- Pressure chamber in which a blow moulding machine stores 105 L of polyethylene melt and from which a piston pushes it into the die.
- Datum: the joint face with the upper body, measured downward on the piston's axis.
- Upper body: bore 640 mm, with a locating recess 760 mm wide and 12 mm deep in its joint face. Four feed slots in its bore, reaching 350 mm from the axis, bring melt down to the recess.
- Ring piston: 639.4 mm outside, round a 240 mm mandrel. Its lower face travels from 330 to 710 mm below the joint.
- Die ring: inlet 340 mm, flange 840 mm, seated 1060 mm below the joint. A clamp ring of 1040 mm holds it.
- Room: the body hangs through a 1140 mm hole. Five band heaters, each 160 mm high, must fit round it.
- Melt: up to 162 bar, about 200 °C. It pushes the body down with 16.2 x π/4 x (640² − 340²) = 3740 kN.
- Melt must not lodge in corners.
- Yearly number: 40.

This is a thick-walled cylinder that must hold 162 bar hot and guide a piston.

It is turned from a hollow 42CrMo4 forging; the bore is then nitrided and honed against wear. With 1000 mm outside and 640 mm inside, hoop stress is 16.2 x (500² + 320²)/(500² − 320²) = 39 N/mm².

The bore runs to 720 mm below the joint, 10 mm past the piston's lowest point. From there a 45° cone leads to the 340 mm throat, with no flat ledge where melt could sit and burn.

A 759.9 mm spigot centres the body within 0.05 mm a side. That is less than the piston's 0.3 mm clearance, so the piston does not catch at the joint.

If the spigot were only as high as the recess is deep, the flange might seat first. Melt would then creep out to 760 mm, burn there and push with 16.2 x π/4 x (760² − 340²) = 5880 kN, or 490 kN on each flange screw. So the spigot stands 13 mm above the flange out to 720 mm and 12 mm beyond. It seats and seals on a narrow ring, which ends 10 mm past the feed slots, and the flanges stay 1 mm apart. This 1 mm is cut off the flange's face, so the die ring still seats 1060 mm below the joint. Tightening the screws tips each body's end by about 0.0008, by the formula for a long cylinder, and closes the gap by 2 x 0.0008 x 205 = 0.33 mm at the rim, so 0.3 mm would not be enough. With the screws at 450 kN each, the melt leaves (12 x 450 − 3740) x 1000/(π/4 x (720² − 640²)) = 19 N/mm² on this ring, above its own 16.2 N/mm². Over the whole end only 13 N/mm² would be left, and melt could force its way in. Even if melt wets the whole ring, it pushes with 16.2 x π/4 x (720² − 340²) = 5130 kN, or 427 kN a screw, and the joint stays shut.

The top flange is 1130 x 79 mm and just passes the 1140 mm hole. Twelve M30 screws on a 1065 mm circle share the 3740 kN, 312 kN each. They must be class 12.9, tightened to 450 kN; class 8.8 reaches only about 300 kN, and the joint would open. Below the flange 980 mm of plain cylinder remains, enough for 800 mm of heaters and the screw heads. Eight M24 threads in the foot take the die's clamp ring.

The part in OpenSCAD (millimetres):

```openscad
// Lower head body. z = 0 is its foot, where the die ring seats, and z points up; the upper body's joint face lies at z = 1060.

$fn = 96;
eps = 0.1;

CLEAR_M30 = 33;
DECK_Z = 4550;
HEAD_SEAT = [1600, 1580, 50];
HEAD_Z = 3560;
CHAMBER_Z = 3900;
HEAT_BREAK = 20;  // mica board under the upper body's flange
HEAD_SEAT_Z = DECK_Z + HEAD_SEAT[2] + HEAT_BREAK;
HEAD_D = 1000;
HEAD_BORE = 640;
HEAD_THROAT = 340;
LOWER_FLANGE = [1130, 80];      // diameter, underside to the joint face
LOWER_BOLTS = [1065, 12, 15];   // pitch circle diameter, count, start angle
HEAD_SPIGOT = 759.9;
HEAD_SPIGOT_H = 12;             // above the joint face: it seats on the recess's floor
SEAT_RING_D = 720;              // outside of the ring on the spigot's end that seats and seals
JOINT_GAP = 1;                  // the flange and the rest of the spigot's end stay so far off the upper body
DIE_BOLTS = [930, 8, 0];
BODY_EYES = [880, 2, 90];

high = HEAD_SEAT_Z - HEAD_Z;
floor_z = CHAMBER_Z - HEAD_Z;

// Holes of diameter d from start to end, spread over a pitch circle
module bores(d, start, end, pattern) {
    for (k = [0 : pattern[1] - 1])
        rotate([0, 0, pattern[2] + 360 * k / pattern[1]])
            translate([pattern[0] / 2, 0, start])
                cylinder(d = d, h = end - start);
}

module lower_body_outline() {
    flange = LOWER_FLANGE[0];
    thick = LOWER_FLANGE[1];
    polygon([
        // outside
        [HEAD_D / 2, 0],
        [HEAD_D / 2, high - thick],
        [flange / 2, high - thick],
        [flange / 2, high - JOINT_GAP],
        [HEAD_SPIGOT / 2, high - JOINT_GAP],
        [HEAD_SPIGOT / 2, high + HEAD_SPIGOT_H - JOINT_GAP],
        [SEAT_RING_D / 2, high + HEAD_SPIGOT_H - JOINT_GAP],
        [SEAT_RING_D / 2, high + HEAD_SPIGOT_H],
        // inside
        [HEAD_BORE / 2, high + HEAD_SPIGOT_H],
        [HEAD_BORE / 2, floor_z],
        [HEAD_THROAT / 2, floor_z - 150],
        [HEAD_THROAT / 2, 0]
    ]);
}

difference() {
    rotate_extrude($fn = 360) lower_body_outline();
    bores(CLEAR_M30, high - LOWER_FLANGE[1] - eps, high + eps, LOWER_BOLTS);
    bores(36, high - 70, high + eps, BODY_EYES);
    bores(24, -eps, 52, DIE_BOLTS);
}
```
